This piece joins a manipulator's wrist to its gripper. Measured forwards from the front face of the wrist's flange, the gripper's flange begins at 127 mm. Both flanges are steel and have a 37 mm square opening.

Two 4 mm air tubes and a switch lead run through the middle. The tubes plug into fittings on the gripper's cylinder, one 10 mm above the axis and one 10 mm below, whose ends lie at 123 mm. A fitter must reach these by hand from the back, with everything in place.

The jaws grip at 380 mm. A stuck casting loads them with 1,400 N towards the front, across the axis. Keep it light, since the wrist lifts it. Hot castings hang nearby, and spray gets everywhere. 200 a year.

Tubes inside and bending outside both point to a hollow section. I use 45 x 45 x 4 mm square tube, sawn to 127 mm and welded to both flanges; its 37 mm bore matches theirs. At the wrist end the load gives 1,400 N x 0.38 m = 532 N m, and 532 / 7.68 cm³ = 69 MPa.

Hand access needs a window, which weakens the worst wall, because the back wall is one of the two that carry the bending. It is 50 x 26 mm with 8 mm corners, milled from 65 to 115 mm, just short of the fittings. At its rear edge the moment has fallen to 441 N m, and the reduced section of 4.53 cm³ sees 97 MPa. That leaves 12 mm of full tube before the front weld.

S355 gives margin for the welds and for the peaks at the window's corners. Paint follows after welding.

The part in build123d (millimetres):

```python
"""Forearm tube."""

import math
from build123d import *

RIGHT = (1, 0, 0)
NOSE_FRONT = 152
FOREARM_W, FOREARM_WALL, ROOT_FLANGE_T, FLANGE_T = 45, 4, 8, 6
FOREARM_WINDOW, FOREARM_WINDOW_X = (50, 26), 90  # in its far wall, to plug in the gripper's tubes
GRIP_CYLINDER_X = 293


def outline(points):
    """A face through (u, v) corners; a third number rounds that corner."""
    area = sum(a[0] * b[1] - a[1] * b[0] for a, b in zip(points, points[1:] + points[:1]))
    face = Face(Wire.make_polygon([p[:2] for p in (points if area > 0 else points[::-1])]))
    for u, v, r in (p for p in points if len(p) > 2):
        face = face.fillet_2d(r, [min(face.vertices(), key=lambda c: math.dist((c.X, c.Y), (u, v)))])
    return face


def rounded_box(u, v, r):
    return outline([(u[0], v[0], r), (u[1], v[0], r), (u[1], v[1], r), (u[0], v[1], r)])


def tube_section(w, h, wall, corner=None):
    corner = corner or 1.5 * wall
    outer = rounded_box((-w / 2, w / 2), (-h / 2, h / 2), corner)
    return outer - rounded_box((wall - w / 2, w / 2 - wall), (wall - h / 2, h / 2 - wall), corner - wall)


def from_end(face, x0, x1, mode=Mode.ADD):
    """Extrudes a sketch in Y and Z from x0 to x1."""
    extrude(Plane.YZ.offset(x0) * face, amount=x1 - x0, dir=RIGHT, mode=mode)


with BuildPart() as tube:
    from_end(tube_section(FOREARM_W, FOREARM_W, FOREARM_WALL), 0, GRIP_CYLINDER_X - NOSE_FRONT - ROOT_FLANGE_T - FLANGE_T)
    with BuildSketch(Plane.XZ.offset(-FOREARM_W / 2)):
        with Locations((FOREARM_WINDOW_X, 0)):
            RectangleRounded(*FOREARM_WINDOW, 8)
    extrude(amount=FOREARM_WALL, mode=Mode.SUBTRACT)

result = tube.part
```
